Beside four 6U computer cards in a rover's 7U rack, the rest of the front has to be closed and must carry the connectors for cameras, sensors and data. From the centre of the opening, the rack's rails offer M2.5 threads 127.9 mm above and below, at -122, 0 and +122 across; the last card's front ends at -135.4 and the rack's wall is at +137. The panel takes four round connectors with a 22 mm thread and a 34 mm flange, and eight small sockets with a 12 mm thread and a 24 mm flange. Plugs are pulled by hand, often with gloves, in the field. One is needed a year.

The panel is a flat sheet of 5052, 2 mm thick and laser cut, since a single piece with 18 round holes needs no tool that way.

It is 268 wide, which leaves 1.4 mm to the last card and 3 to the wall, and 266 high, so each row of screws lies 5 mm from the edge. Six holes of 2.9 take the M2.5 screws. The middle pair halves the free length of the top and bottom edges, which stiffens the sheet when a plug is pulled; the side edges stay free over 256.

The large connectors stand at the corners of a 130 × 80 rectangle in the lower part. Their flanges are at least 46 mm apart, enough for gloved fingers. The small sockets form two rows of four above, 44 apart both across and up, which leaves 20 mm between flanges. A gloved finger needs some 20; rows only 35 apart would leave 11, which is 9 too close. The upper row is 104 above the centre, and its flanges end at 116, still clear of the upper rail, which begins at 122.5. All connector holes are 0.3 over the thread.

CAD program (build123d, mm):

```python
"""Rack panel, drawn where it stands in the rack: x outward, y across from the rack's middle, z up from its underside.

The centre that the brief measures from is at y = 82, z = 157.
"""

from build123d import *

CLEAR = {2.5: 2.9, 3: 3.4, 4: 4.5, 5: 5.5, 6: 6.6, 8: 9, 10: 11, 12: 13.5}  # ISO 273, medium
UP = (Align.CENTER, Align.CENTER, Align.MIN)


def block(x, y, z, mode=Mode.ADD):
    """A box between the limits x, y and z."""
    with Locations((sum(x) / 2, sum(y) / 2, sum(z) / 2)):
        Box(abs(x[1] - x[0]), abs(y[1] - y[0]), abs(z[1] - z[0]), mode=mode)


def rod(d, z0, z1, places=(Pos(),), mode=Mode.ADD):
    """Round bars from z0 to z1 at the places."""
    with Locations(*[at * Pos(0, 0, min(z0, z1)) for at in places]):
        Cylinder(d / 2, abs(z1 - z0), align=UP, mode=mode)


def drilled(places, d, depth):
    rod(d, 1, -depth, places, Mode.SUBTRACT)


FACING = {"+z": Rot(0, 0, 0), "-z": Rot(0, 180, 0), "+x": Rot(0, 90, 0), "-x": Rot(0, -90, 0), "+y": Rot(-90, 0, 0), "-y": Rot(90, 0, 0)}


def grid(way, xs, ys, zs):
    """Places on a face that looks that way; each of xs, ys, zs is a number or several."""
    xs, ys, zs = ([v] if isinstance(v, (int, float)) else v for v in (xs, ys, zs))
    return [Pos(x, y, z) * FACING[way] for x in xs for y in ys for z in zs]


def pm(v, about=0):
    return (about - v, about + v)


def row(count, pitch, about=0):
    return [about + (k - (count - 1) / 2) * pitch for k in range(count)]


SHEET_T = 2
CODINGS = {"Round connector": (8, 70), "Power connector": (2, 110), "Bus connector": (2, 150), "String connector": (4, 210), "Stop connector": (6, 250)}
CUTOUTS = {**dict.fromkeys(CODINGS, 22), "Stop button": 22, "Main switch": 22, "Control knob": 12, "Panel socket": 12, "Toggle switch": 12, "Pilot lamp": 12, "Fuse holder": 12,
           "String breaker": 12, "Reset button": 12, "Rocker switch": (27, 19), "Panel meter": (52, 42)}
RACK_PANEL = {"Round connector": [(x, y) for x in (-70, 60) for y in (-70, 10)], "Panel socket": [(x, y) for x in row(4, 44) for y in (60, 104)]}  # 20 between the sockets' flanges, for gloves


def cutouts(frame, parts, t):
    """Holes for the parts of a panel whose outer face is z = 0 of frame."""
    for name, spots in parts.items():
        places, size = [frame * Pos(x, y) for x, y in spots], CUTOUTS[name]
        if isinstance(size, tuple):
            with Locations(*places):
                Box(*size, 2 * t, mode=Mode.SUBTRACT)
        else:
            drilled(places, size + 0.3, t)


RACK = (348, 442, 314)
CARD_FACE = 162
CARD_GAUGE = 255.85
CARD_PANEL_H = 262
BLANK_Y = (-52, 216)
BLANK_SCREWS_Y = (-40, 82, 204)
BLANK_FACE = Plane((CARD_FACE + SHEET_T, sum(BLANK_Y) / 2, RACK[2] / 2), x_dir=(0, 1, 0), z_dir=(1, 0, 0)).location


def card_screws(ys, x=CARD_FACE + SHEET_T):
    return grid("+x", x, ys, pm(CARD_GAUGE / 2, RACK[2] / 2))


with BuildPart() as panel:
    block((CARD_FACE, CARD_FACE + SHEET_T), BLANK_Y, pm(CARD_PANEL_H / 2 + 2, RACK[2] / 2))
    drilled(card_screws(BLANK_SCREWS_Y), CLEAR[2.5], SHEET_T)
    cutouts(BLANK_FACE, RACK_PANEL, SHEET_T)

result = panel.part
```
